Two of these pins carry the door of a small polystyrene display case, so 200,000 are needed a year.
- Each joins three eyes on one upright axis: two lugs of the case, each 5 mm long, with their outer faces 20 mm apart, and a 9.5 mm knuckle of the door between them.
- All three bores are 2.15 mm, and may come out 0.1 mm larger or smaller. The eyes are 6 mm across.
- The pin goes in from above, once the door is in place, and must then stay in for good.
- The door turns freely by hand. A tug at its corner puts up to 6 N across the pin.
- Polystyrene cracks under lasting stress, so the pin may neither spread the bores nor squeeze the lugs.
- It shows through the clear plastic and must not rust indoors.

A tight pin would crack the lugs, so this one is loose in all three eyes and is held only by its ends. The shank is 2 mm, which still passes a bore that comes out 0.1 mm small. With 6 N in the middle of a 15 mm span it sees 6 × 15 / 4 / 0.785 = 29 MPa, little for stainless steel 304, which also stays bright.

The head is 3.5 mm across and 0.6 mm thick, rests on the upper lug and cannot pass even a large bore. It is formed on the wire in a header. The tail has a 1.4 mm hollow, which leaves a 0.3 mm wall that a cone punch can flare to 3 mm after fitting. The flare starts 0.2 mm below the lower lug, so it squeezes nothing. With the head backed, the setting force runs through the pin and not through the plastic.

The model, in CadQuery:

```python
"""Hinge pin."""

import cadquery as cq

BARREL_L = 20
PIN_D = 2
HEAD_D, HEAD_H, HEAD_EDGE = 3.5, 0.6, 0.2  # the pin hangs by its head on the upper lug
HOLLOW_D, FLARE_D, FLARE_GAP = 1.4, 3, 0.2  # its hollow tail is flared at 45 degrees, clear of the lower lug


def pin_profile(tail):
    """(radius, z) round half of the pin's section, from the hollow round the given tail to the head."""
    end, head, top = BARREL_L / 2, HEAD_D / 2, BARREL_L / 2 + HEAD_H
    return [(0, -end), (HOLLOW_D / 2, -end), *tail, (PIN_D / 2, end),
            (head, end), (head, top - HEAD_EDGE), (head - HEAD_EDGE, top), (0, top)]


def pin_flare():
    """The tail as set, from its inside to its outside."""
    root, spread, edge = -BARREL_L / 2 - FLARE_GAP, (FLARE_D - PIN_D) / 2, (PIN_D - HOLLOW_D) / 4
    return [(HOLLOW_D / 2, root), (FLARE_D / 2 - edge, root - spread - edge), (FLARE_D / 2, root - spread), (PIN_D / 2, root)]


pin = (
    cq.Workplane("XZ")
    .polyline(pin_profile(pin_flare()))
    .close()
    .revolve(360, (0, 0, 0), (0, 1, 0))
)

result = pin
```
